A clockwork toy keeps its speed in check with two loose steel shoes, flung out against a fixed drum. We need the piece that drives them round.

Heights are from the inner face of the side plate, on the spark shaft's axis.
- Shaft: 1.9 mm brass, from 0.15 mm up to a pinion whose end face is at 4.6 mm.
- Drum: 7.4 mm bore.
- Shoes: two facing half rings, 1.75 mm inner and 3.55 mm outer radius, heights 0.15 to 3.55. Each flat side lies 0.65 mm from the centre line. They need 0.15 mm of free travel in and out, and must not climb out of the drum.
- A 4.6 mm pinion turns 5.74 mm away, from height 4.1 up.

It spins at up to 3,900 rpm, dry, and passes about 0.2 N mm. One per toy, 30,000 toys a year.

The shoes leave a slot 1.3 mm wide across the middle, and that is where the drive goes. Two blades, 1.0 mm thick and 5.2 mm from tip to tip, stand in it with 0.15 mm free on each side. The 3.2 mm hub keeps the same distance from the shoes' inner faces, so they can slide in and out.

A 6.2 mm flange, 0.8 mm thick, lies over the shoes with 0.25 mm to spare and keeps them in the drum. It could not be much larger: the neighbouring pinion passes 0.36 mm from its edge.

Moulded acetal suits dry sliding on steel, and the load is tiny. It also adds little inertia at 3,900 rpm.

The rotor is pressed against the pinion's end face, which sets its height. Its bore is 4.2 mm long with 0.04 mm of grip. The blades end 0.4 mm above the plate, and their chamfered ends find their way between the loose shoes.

CAD program (CadQuery, mm):

```python
"""Brake rotor. Its flange lies on z = 0, which is 3.8 mm above the side plate's inner face, and shuts the drum; two blades push the shoes round."""

import cadquery as cq

BORE_CHAMFER = 0.2
ROTOR_D, ROTOR_FLANGE, ROTOR_HUB_D, ROTOR_LENGTH, BLADE, BLADE_R = 6.2, 0.8, 3.2, 4.2, 1.0, 2.6
GRIP = 0.04
BRASS_BODY = 1.9
END_CHAMFER = 0.25


def gear_bore(seat_d, start, end):
    """Tight on its seat, with a lead-in at each end."""
    r, c = (seat_d - GRIP) / 2, BORE_CHAMFER
    return round_part([(r + c, start), (r, start + c), (r, end - c), (r + c, end)])


def round_part(profile):
    """A shaft from its half section: (radius, level) from one end to the other."""
    return (
        cq.Workplane("XZ")
        .polyline([(0, profile[0][1]), *profile, (0, profile[-1][1])])
        .close()
        .revolve(360, (0, 0, 0), (0, 1, 0))
    )


flange = cq.Workplane("XY").circle(ROTOR_D / 2).extrude(ROTOR_FLANGE)
blades = cq.Workplane("XY").rect(2 * BLADE_R, BLADE).extrude(ROTOR_FLANGE - ROTOR_LENGTH)
hub = cq.Workplane("XY").circle(ROTOR_HUB_D / 2).extrude(ROTOR_FLANGE - ROTOR_LENGTH)

rotor = (
    flange.union(blades.union(hub))
    .faces("<Z")
    .edges()
    .chamfer(END_CHAMFER)
    .cut(gear_bore(BRASS_BODY, ROTOR_FLANGE - ROTOR_LENGTH, ROTOR_FLANGE))
)

result = rotor
```
